On a tracked mower, the front idler wheel turns in a fork that slides back and forth to tension the track, and this part is one side of that fork; 1,200 are needed a year. Taking the wheel's axle as origin, its inner face bears on the axle's end spacer 36.5 mm from the track's middle, where an M12 bolt with a 37 mm washer holds the axle, and it joins a back plate 73 mm wide that reaches from 44 mm below the axle to 28 above, with its rear face 106 mm behind. The track can pull the wheel rearward with 5 kN, shared by two sides, into a slide 21 mm below the axle; a road roller of 67 mm radius has its centre 127 mm below the axle and can come under the fork's rear end, and everything is caked in mud and stones.

Half the pull, 2.5 kN, comes in at the axle and leaves through the back plate, so a flat plate in line with it is enough. I laser cut it from 4.76 mm S235 and weld it to the edge of the back plate.

At the rear it is 72 mm deep, to match that plate. Its middle there lies 8 mm below the axle, which adds 20 N m of bending: 5 MPa, plus 7 from the direct push. That leaves a large reserve for knocks from stones, which I have not calculated. Stopping at 44 mm below the axle keeps 127 - 44 - 67 = 16 mm above the road roller when the fork is drawn right back.

Towards the front the lower edge rises and the corners are rounded at 24 and 25 mm, since only the metal round the bolt works there. The 13 mm hole clears the M12 bolt.

The part in CadQuery (millimetres):

```python
"""Fork cheek."""

import cadquery as cq

STOUT = 4.76
CLEAR = {3: 3.4, 4: 4.5, 5: 5.5, 6: 6.6, 8: 9, 10: 11, 12: 13}  # clearance holes
FORK_REACH, FORK_ABOVE, FORK_BELOW = 106, 28, 44


def outline(*corners):
    """A flat plate through corners (u, v), or (u, v, radius) where they are rounded."""
    plate = cq.Workplane("XY").polyline([corner[:2] for corner in corners]).close().extrude(STOUT)
    for u, v, radius in (corner for corner in corners if len(corner) > 2):
        plate = plate.edges(cq.selectors.NearestToPointSelector((u, v, STOUT / 2))).fillet(radius)
    return plate


def make_fork_cheek():
    """The idler's axle is at the origin."""
    return (
        outline((FORK_REACH, FORK_ABOVE), (-26, FORK_ABOVE, 25), (-26, -18, 24), (FORK_REACH - 32, -FORK_BELOW, 20), (FORK_REACH, -FORK_BELOW))
        .faces(">Z")
        .workplane(origin=(0, 0, 0))
        .hole(CLEAR[12])
    )


result = make_fork_cheek()
```
